Each rod of a delta robot ends in an open cup that sits on a ball and can be pulled off in a crash. Datum: the ball's centre, with the rod's axis through it and the cup opening to one side.

- Liner, plastic, changed on site: a half sphere 23 mm outside, with a ridge of 23.7 mm diameter from 1.2 to 3.1 mm below the rim. It is slit from the rim to a 5 mm vent in the middle of its back, so a punch must bear beside the middle.
- Rod: carbon tube, 18 mm outside and 14 inside, starting 61 mm from the datum.
- A 4 mm pivot pin, held fast, crosses the rod's axis 51 mm out, square to the cup's opening. Its links leave 20.4 mm between them.
- Loads: 287 N of steady sideways pull at the pin, toward the ball's side, and up to 1000 N along the rod, pulsating at every pick.
- The ball's stud tilts 40 degrees in the cup.
- Light, as it moves at 10 g. Yearly need: 1200.

The thin cup is stretched at every pick. I estimate 200 MPa in its rim at 1000 N, still to be tested, which is too much for 6061-T6 in fatigue. The part is 7075-T6, turned from bar, with the cup then milled open.

A 28 mm outside round the 23 mm seat leaves a 2.5 mm wall, or 1.7 mm at the groove for the liner's ridge. A 4 mm hole in the back lets a punch drive the liner out.

The pull at the pin bends the rod with 287 × 0.051 = 14.6 N m. The glued spigot is 13.8 mm thick with an 8 mm bore, so it sees 64 MPa, and it is 36 mm long to spread the load on the glue. The bore runs 68 mm deep and saves about 10 g.

The shank is 20 mm thick, which fits between the links. Its pin hole is reamed 0.02 mm under size.

CAD program (build123d, mm):

```python
"""Rod end. The ball's centre is the origin; the rod runs along +z, the cup opens to +x."""

import math
from build123d import *

DRILL_POINT = 140
LEAD_IN = 0.5
SMALL_LEAD_IN = 0.3
BOND = 0.2                      # glue gap, on the diameter
SEAT_D = 23
CATCH_D, CATCH_AT, CATCH_W = 23.8, 1.2, 2                       # the groove that holds the liner
CUP_D, CUP_STRAIGHT, CUP_CONE_END, CUP_FLAT_END = 28, 9, 15, 14
CUP_ROOT_R = 4                  # where the cup's face runs into the slope to the shank
SHANK_D, SHANK_END = 20, 61
KNOCK_OUT_D, KNOCK_OUT_AT = 4, 4                                # a punch drives a worn liner out here
ROD_BORE = 14
SPIGOT_L, ROD_END_BORE, ROD_END_BORE_DEPTH = 36, 8, 68          # 64 MPa in the spigot, and 5 MPa on its glue
LINK_AT = 51                    # from the ball centre
PIN_D = 4
PIVOT_PRESS = 0.02              # off the reamed hole in the rod end
DOWN = (Align.CENTER, Align.CENTER, Align.MAX)


def half_section(*points):
    """Half the section of a round piece, as (radius, z), to revolve about Z."""
    with BuildSketch(Plane.XZ) as section:
        Polygon(*points, align=None)
    return section.sketch


def point_depth(d):
    return d / 2 / math.tan(math.radians(DRILL_POINT / 2))


def bored(d, depth, both_ends=False):
    """The room of a bore that goes down from z = 0, with a lead-in at its mouth."""
    r = d / 2
    far = [(r, LEAD_IN - depth), (r + LEAD_IN, -depth)] if both_ends else [(r, -depth)]
    with BuildPart() as hole:
        revolve(half_section((0, 0), (r + LEAD_IN, 0), (r, -LEAD_IN), *far, (0, -depth)), Axis.Z)
    return hole.part


def seat_section(d):
    """The liner's seat, down from the cup's rim at z = 0: a half sphere, straight as far as the groove."""
    with BuildSketch(Plane.XZ) as section:
        Circle(d / 2)
        Rectangle(d, d, align=(Align.MIN, Align.MAX), mode=Mode.INTERSECT)
        Rectangle(d / 2, CATCH_AT, align=(Align.MIN, Align.MAX))
    return section.sketch


def rod_end_section():
    r, spigot, end = CUP_D / 2, (ROD_BORE - BOND) / 2, SHANK_END + SPIGOT_L
    with BuildSketch(Plane.XZ) as section:
        with BuildLine():
            RadiusArc((0, -r), (r, 0), -r)
            Polyline((r, 0), (r, CUP_STRAIGHT), (SHANK_D / 2, CUP_CONE_END), (SHANK_D / 2, SHANK_END - LEAD_IN),
                     (SHANK_D / 2 - LEAD_IN, SHANK_END), (spigot, SHANK_END), (spigot, end - LEAD_IN), (spigot - LEAD_IN, end), (0, end), (0, -r))
        make_face()
    return section.sketch


end, floor = SHANK_END + SPIGOT_L, SHANK_END + SPIGOT_L - ROD_END_BORE_DEPTH
with BuildPart() as rod_end:
    revolve(rod_end_section(), Axis.Z)
    with BuildSketch(Plane.XZ) as opening:
        Polygon((0, -CUP_D), (CUP_D, -CUP_D), (CUP_D, CUP_FLAT_END + CUP_D), (0, CUP_FLAT_END), align=None)
        fillet(opening.vertices().sort_by_distance((0, CUP_FLAT_END, 0))[0], CUP_ROOT_R)
    extrude(amount=CUP_D, both=True, mode=Mode.SUBTRACT)
    revolve(seat_section(SEAT_D).rotate(Axis.Y, 90), Axis.X, mode=Mode.SUBTRACT)
    with Locations(Rot(0, 90, 0)):
        Cone(SEAT_D / 2, SEAT_D / 2 + SMALL_LEAD_IN, SMALL_LEAD_IN, align=DOWN, mode=Mode.SUBTRACT)
        with Locations((0, 0, -CATCH_AT)):
            Cylinder(CATCH_D / 2, CATCH_W, align=DOWN, mode=Mode.SUBTRACT)
    revolve(half_section((0, floor - point_depth(ROD_END_BORE)), (ROD_END_BORE / 2, floor), (ROD_END_BORE / 2, end), (0, end)),
            Axis.Z, mode=Mode.SUBTRACT)
    with Locations(Pos(0, 0, KNOCK_OUT_AT) * Rot(0, 90, 0)):
        Cylinder(KNOCK_OUT_D / 2, CUP_D, align=DOWN, mode=Mode.SUBTRACT)
    with Locations(Pos(0, -SHANK_D / 2, LINK_AT) * Rot(90, 0, 0)):
        add(bored(PIN_D - PIVOT_PRESS, SHANK_D, both_ends=True), mode=Mode.SUBTRACT)

result = rod_end.part
```
